Please draw the shaft of the driven roller in a reversing belt conveyor; 60 are needed each year.

Distances run along the axis from the roller's middle, positive toward the gearmotor:
- roller end discs, bore 25.2 mm, 6 mm thick, centred at ±267. They turn with the shaft and never come off it.
- bearing inner rings, bore 25 mm: 297 to 331 on both sides, locked by their own set screws.
- gear unit's hollow shaft, bore 25 mm with an 8 mm keyway: 343 to 433. The unit hangs on the shaft, weighs 13 kg, and must not work its way off.

The peak torque is 36 N m at 187 rpm, and the belt pulls across the shaft with 1.6 kN. Splashes of wet feed are normal.

Since the discs never come off, I weld them on. That settles the material: S355 welds readily, where a higher-carbon shaft steel would want preheating. Bright bar of 25 mm, h9, fits every bore as it comes, so the shaft is sawn from −337 to 432 mm and chamfered 0.5 mm.

The loads are modest. Each disc passes 0.8 kN to a bearing 44 mm away, which bends the shaft to 23 MPa, and the torque adds 12 MPa of shear. One keyway, 40 mm long and 4 mm deep, sits near the middle of the hollow shaft's reach, with about 30 MPa on its key.

The gear unit's end has an M8 thread, 20 mm deep, for a screw and washer. The shaft stops 1 mm short of the hollow shaft, so the washer bears on the gear unit and not on the bar. No shoulder backs the hollow shaft, so the screw has a thread-locking patch and is run up only until the washer touches; tightened fully, it would drag the bar against the bearings' set screws. Zinc plating follows the welding. It adds about 0.02 mm to the diameter, which a bar at the top of h9 can't spare in a 25 mm bore, so beyond 297 mm on both sides the shaft is then polished to 25.00 mm at most, and greased when the bearings go on.

CAD program (FreeCAD, mm):

```python
"""Belt drive shaft."""

import FreeCAD as App
import Part
from FreeCAD import Vector

RIGHT = Vector(1, 0, 0)
UP = Vector(0, 0, 1)
PITCH = {3: 0.5, 4: 0.7, 5: 0.8, 6: 1, 8: 1.25, 10: 1.5, 12: 1.75, 14: 2, 16: 2, 20: 2.5, 24: 3}
KEYS = {20: (6, 6, 3.5), 25: (8, 7, 4), 40: (12, 8, 5), 50: (14, 9, 5.5)}  # DIN 6885 by shaft: width, height, depth in the shaft
KEY_LENGTH = 40
BAR_LEAD_IN = 0.5
BELT_FRONT = 200
BELT_REAR = 790
ROLLER_SHAFT = 25
BELT_Y = (BELT_FRONT + BELT_REAR) / 2
ARM_T = 6
ARM_GAP = 40
BELT_GEAR_WIDTH = 76
BELT_GEAR_FOOT = 16
END_TAP = (8, 20, 26)

ROLLER_END = BELT_Y - BELT_FRONT + 42
BELT_GEAR_Y = BELT_FRONT - ARM_GAP - ARM_T
ROLLER_DRIVE_END = BELT_Y - BELT_GEAR_Y + BELT_GEAR_FOOT + BELT_GEAR_WIDTH - 1
ROLLER_KEY = ROLLER_DRIVE_END - 50


def blind_thread(d, thread, drilled, end):
    core = round(d - PITCH[d], 1)
    hole = Part.makeCylinder(d / 2, thread, Vector(0, 0, end - thread))
    return hole.fuse(Part.makeCylinder(core / 2, drilled, Vector(0, 0, end - drilled)))


def keyway(d, z, length=KEY_LENGTH):
    width, _, depth = KEYS[d]
    x, r = d / 2 - depth, width / 2
    low, high = z - length / 2 + r, z + length / 2 - r
    slot = Part.Wire([
        Part.LineSegment(Vector(x, r, low), Vector(x, r, high)).toShape(),
        Part.Arc(Vector(x, r, high), Vector(x, 0, high + r), Vector(x, -r, high)).toShape(),
        Part.LineSegment(Vector(x, -r, high), Vector(x, -r, low)).toShape(),
        Part.Arc(Vector(x, -r, low), Vector(x, 0, low - r), Vector(x, r, low)).toShape(),
    ])
    return Part.Face(slot).extrude(RIGHT * (d / 2))


# bright bar h9
shaft = Part.makeCylinder(ROLLER_SHAFT / 2, ROLLER_DRIVE_END + ROLLER_END, Vector(0, 0, -ROLLER_END), UP)
shaft = shaft.makeChamfer(BAR_LEAD_IN, [e for e in shaft.Edges if isinstance(e.Curve, Part.Circle)])
shaft = shaft.cut(keyway(ROLLER_SHAFT, ROLLER_KEY))
shaft = shaft.cut(blind_thread(*END_TAP, ROLLER_DRIVE_END))

result = shaft.removeSplitter()
Part.show(result)
```
